- Guides the piston rod of a small pneumatic gripper where it leaves the cylinder.
- Datum: top face of the aluminium housing, on the rod's axis.
- Housing: a 12 mm bore, 6 mm deep, open at both ends.
- Cylinder, standing on the housing: a 16 mm recess, 2.3 mm deep, which this part must centre. A U-cup seal 8 x 12 x 3 lies above and needs a flat floor.
- Rod: 7.97 mm, ground, stroke 6.6 mm at about 40 mm/s. At the end of the stroke its crosshead lands on the housing 6 mm below datum; the corner between rod and crosshead has a 0.6 mm blend.
- Side load from the rod: up to 580 N.
- Seal grease above, dust possible below; the rod has no wiper.
- 600 a year.

A greased steel rod under side load suits phosphor bronze. Over 8 x 7.4 mm, 580 N is about 10 MPa.

The bush is turned, with seat, flange and bore cut in one holding, because it has to put the cylinder on the rod's axis. The body is 12.03 mm for a press fit in the housing. That fit squeezes the bore by up to 0.02 mm, so a bore of 8 mm would leave the rod only about 0.01 mm of its 0.03 mm play. The bore is therefore reamed to 8.02 mm, in the same holding; it closes to about 8 mm as the bush is pressed in. The flange is 15.97 mm in the 16 mm recess and 2.2 mm thick, so it stays 0.1 mm below the recess floor and the cylinder rests on the housing. Its flat top closes the seal's gland.

The lower end stops 5.2 mm below datum. That leaves 0.8 mm for the 0.6 mm blend at the crosshead.

The length of 7.4 mm exceeds the 6.6 mm stroke. Rod that has been exposed below the bush therefore never reaches the seal, which makes up for the missing wiper.

The part in OpenSCAD (millimetres):

```openscad
// Rod bush. Guides the rod, shuts the seal's gland and centres the cylinder.

$fn = 96;

LEAD = 0.3;  // lead-in of holes, and broken edges
RUN = 0.03;  // play of a running fit
TIGHT = 0.03;  // interference of a press fit
HOUSING_H = 45.5;
BRIDGE_Z = 39.5;
ROD_D = 8;
BUSH_D = 12;
BUSH_FLANGE_D = 16;
BUSH_FLANGE = 2.2;
BUSH_SHORT = 0.8;  // it ends short of the bridge's underside, clear of the rod's root
BUSH_SHRINK = 0.02;  // its bore is reamed so much larger, and closes to size as it is pressed in

body = (BUSH_D + TIGHT) / 2;
flange = (BUSH_FLANGE_D - RUN) / 2;
bore = (ROD_D + BUSH_SHRINK) / 2;
end = BRIDGE_Z + BUSH_SHORT - HOUSING_H;

// Outside of the rod bush from its lower end to the top of the flange; z = 0 under the flange.
bush_profile = [
    [body - LEAD, end],
    [body, end + 2 * LEAD],
    [body, 0],
    [flange, 0],
    [flange, BUSH_FLANGE - LEAD],
    [flange - LEAD, BUSH_FLANGE]
];

// The bore from the top of the flange down to its lead-in at the lower end.
bore_profile = [
    [bore, BUSH_FLANGE],
    [bore, end + LEAD],
    [bore + LEAD, end]
];

module bush() {
    rotate_extrude()
        polygon(concat(bush_profile, bore_profile));
}

bush();
```
